- Holds two cleaning rollers in a robot's head from below. The owner opens it without tools to clear hair. It must also keep cords out.
- Datum: floor z = 0, head's middle x = 0, y forward, mm.
- Rollers: axes at y -6 and -37, z 15, sweeping 30 across over x ±80. Bearing caps, 13 across, at x -92.6 to -84.8; drive ends, up to 9.3 across their corners, leave at x 81.6 to 84.5.
- Housing: underside z 11, outer walls at y 13.1 and -56.1, each 2.5 thick. Ledges with tops at z 13: in front at x ±38, out to y 15.3; behind at x ±66, out to y -59.3.
- Two spring clips, 8 wide with a 1.6 thick foot, are fixed into this piece at x ±66 and grip the rear ledges.
- Stay above z 2, x -96 to 84.5. A sill may push up with 38 N.
- 600,000 a year.

The owner should open one side and swing the frame down. Two hooks in front hang on the ledges, and the clips hold the rear. The frame is ABS. Each hook stands over a window in the floor, so the mould's core forms its underside and no side core is needed. The front edge is cut 1.2 mm lower, which gives it room to swing.

The floor is 1.8 mm thick and 2.5 mm above ground. Its mouth is 164 x 59.5 mm. Six teeth, each 7 mm wide, reach 5 mm into the mouth from the front, to about 0.35 mm from the vanes' sweep. A cord that lies across and is thicker than 2.5 mm then meets a tooth before it meets a roller. A thinner one slips under the teeth, and one that points ahead can pass between them, where the gaps are about 15 mm, and 36 mm in the middle. So the teeth don't keep every cord out, and the rollers' drive must reverse or stop on a jam.

Under the housing's walls the frame has walls of its own, so a sill's push goes straight up instead of bending the floor. A bevel 3.5 mm long and 2.7 mm high along the front helps it ride up. Round cradles close on the bearing caps with 0.05 mm all round. Lugs behind the rear wall keep the frame from sliding off its hooks.

The model, in build123d:

```python
"""Retainer."""

import math
from build123d import *

SIDES = (1, -1)  # right, left
SHELL = 2.5
DRAFT = 0.6
SLIP = 0.1
VANE_R = 15
FRONT_ROLLER, REAR_ROLLER = (-6, VANE_R), (-37, VANE_R)  # the head rides on their vanes
SHELL_R, SHELL_LOW, SHELL_LEFT, MOUTH_X, CASE_X, RETAINER_LOW = 16.3, 11, -95, 82.3, 84.5, 2.5
RETAINER_TEETH, LATCH_X, HOOK_X, LEDGE_TOP = (-65, -43.3, -21.7, 21.7, 43.3, 65), 66, 38, 13


def outline(*corners):
    """A sketch through corners (x, y) or (x, y, radius)."""
    face = Face(Wire.make_polygon([c[:2] for c in corners]))
    for x, y, radius in (c for c in corners if len(c) > 2 and c[2]):
        face = face.fillet_2d(radius, [min(face.vertices(), key=lambda v: math.hypot(v.X - x, v.Y - y))])
    return face if face.normal_at().Z > 0 else -face


def box(x0, x1, y0, y1, r=0):
    return outline((x0, y0, r), (x1, y0, r), (x1, y1, r), (x0, y1, r))


def rect(w, h, at=(0, 0), r=0):
    return box(at[0] - w / 2, at[0] + w / 2, at[1] - h / 2, at[1] + h / 2, r)


def disc(r, at=(0, 0)):
    return Face(Wire.make_circle(r, Plane((*at, 0))))


def prism(sketch, z0, z1, draft=None):
    """The sketch extruded from z0, where it has its size, to z1. Walls over 3 mm lean in by the usual draft."""
    draft = (DRAFT if abs(z1 - z0) > 3.001 else 0) if draft is None else draft
    solid = Solid.extrude(sketch.face().moved(Pos(0, 0, z0)), (0, 0, z1 - z0))
    walls = [f for f in solid.faces() if abs(f.normal_at().Z) < 0.01]
    return solid.draft(walls, Plane((0, 0, z0), z_dir=(0, 0, z1 - z0)), draft) if draft else solid


def across(sketch, x0, x1, draft=0):
    """A sketch (y, z) extruded along x."""
    return prism(sketch, x0, x1, draft).moved(Plane.YZ.location)


def pad(z0, z1, *sketches, draft=None, mode=Mode.ADD):
    add([prism(face, z0, z1, draft) for sketch in sketches for face in sketch.faces()], mode=mode)


def pocket(z0, z1, *sketches, draft=None):
    pad(z0, z1, *sketches, draft=draft, mode=Mode.SUBTRACT)


def pierce(z0, z1, *sketches):
    pocket(z0, z1, *sketches, draft=0)


def remove(*solids):
    add(list(solids), mode=Mode.SUBTRACT)


def keep(solid):
    add(solid, mode=Mode.INTERSECT)


ROLLERS = (FRONT_ROLLER, REAR_ROLLER)
SHELL_FRONT, SHELL_REAR = FRONT_ROLLER[0] + SHELL_R + SHELL + 0.3, REAR_ROLLER[0] - SHELL_R - SHELL - 0.3
CAP_R = 6.5
CAP_X = -84.8
PEG_NOTCH_R = 5.2
LATCH_W = 8
LATCH_FOOT = RETAINER_LOW + 2.2

front, floor = SHELL_FRONT + 3.7, RETAINER_LOW + 1.8
nose = lambda more: across(outline((-70, RETAINER_LOW + more), (front - 3.5 - more / 2, RETAINER_LOW + more), (front + 1 - more / 2, RETAINER_LOW + more + 3.5), (front + 1, 20), (-70, 20)), -100, 100)
under_hook = across(outline((front - 4, 0), (front, 0), (front, LEDGE_TOP + 0.6), (front - 2.2, LEDGE_TOP), (front - 4, LEDGE_TOP)), -100, 100)  # only a hook's tip bears on its ledge
with BuildPart() as retainer:
    pad(SHELL_LOW, RETAINER_LOW, box(SHELL_LEFT, CASE_X - 0.3, SHELL_REAR - 1, front, 2))
    keep(nose(0))
    pocket(SHELL_LOW, floor, box(-MOUTH_X, MOUTH_X, SHELL_REAR + SHELL, SHELL_FRONT - SHELL), box(SHELL_LEFT + 1.8, CAP_X - 4.6, SHELL_REAR + SHELL, SHELL_FRONT - SHELL), box(CAP_X - 2.4, CAP_X + 0.4, SHELL_REAR + SHELL, SHELL_FRONT - SHELL))
    remove(prism(box(SHELL_LEFT + 1.8, MOUTH_X, SHELL_FRONT, front - 1.7), SHELL_LOW, floor) & nose(2))
    # the mouth, with the teeth that keep cords and fringes out
    pierce(RETAINER_LOW, floor, box(-MOUTH_X + 0.1, MOUTH_X - 0.1, REAR_ROLLER[0] - 12.5, SHELL_FRONT - 3.1).cut(*(rect(7, 10, (x, SHELL_FRONT - 3.1), 1.5) for x in RETAINER_TEETH)))
    # cradles for the bearing caps, notches for the drive ends, and a low front edge that lets it swing open
    remove(*(across(disc(r, p), x0, x1) for p in ROLLERS for r, x0, x1 in ((CAP_R + 0.05, CAP_X - 6, CAP_X - 1), (PEG_NOTCH_R, MOUTH_X - 1, CASE_X))))
    pierce(SHELL_LOW, SHELL_LOW - 1.2, box(-100, 100, SHELL_FRONT + 0.3, front + 1))
    # lugs behind the housing's wall and beside its ledges, so that it can't slide off its hooks
    lugs = [box(s * (LATCH_X + 7.1), s * (LATCH_X + 12), SHELL_REAR - 2.3, SHELL_REAR - 0.1) for s in SIDES]
    pad(SHELL_LOW, RETAINER_LOW, *lugs)
    pad(SHELL_LOW, LEDGE_TOP, *lugs)
    # hinge hooks in front, each over its window; seats for the latches behind
    add([prism(rect(10, 2.3, (s * HOOK_X, front - 1.15)), SHELL_LOW - 1.2, LEDGE_TOP + 2.4) - across(outline((front - 3, LEDGE_TOP + 0.4), (front - 3, 17), (front - 0.4, 17)), -100, 100) for s in SIDES])
    remove(*(prism(box(s * HOOK_X - 5.5, s * HOOK_X + 5.5, front - 3, front - 1.3), RETAINER_LOW, LEDGE_TOP + 1) & under_hook for s in SIDES))
    pad(floor, LATCH_FOOT + 4.5, *(rect(LATCH_W + 3, 1.6, (s * LATCH_X, SHELL_REAR + SHELL)) for s in SIDES))
    pierce(RETAINER_LOW, LATCH_FOOT, *(rect(LATCH_W + 0.5, 5.7, (s * LATCH_X, SHELL_REAR - 1)) for s in SIDES))
    pierce(LATCH_FOOT, LATCH_FOOT + 3, *(rect(LATCH_W + SLIP, 1.6 + SLIP, (s * LATCH_X, SHELL_REAR + 0.75)) for s in SIDES))

result = retainer.part
```
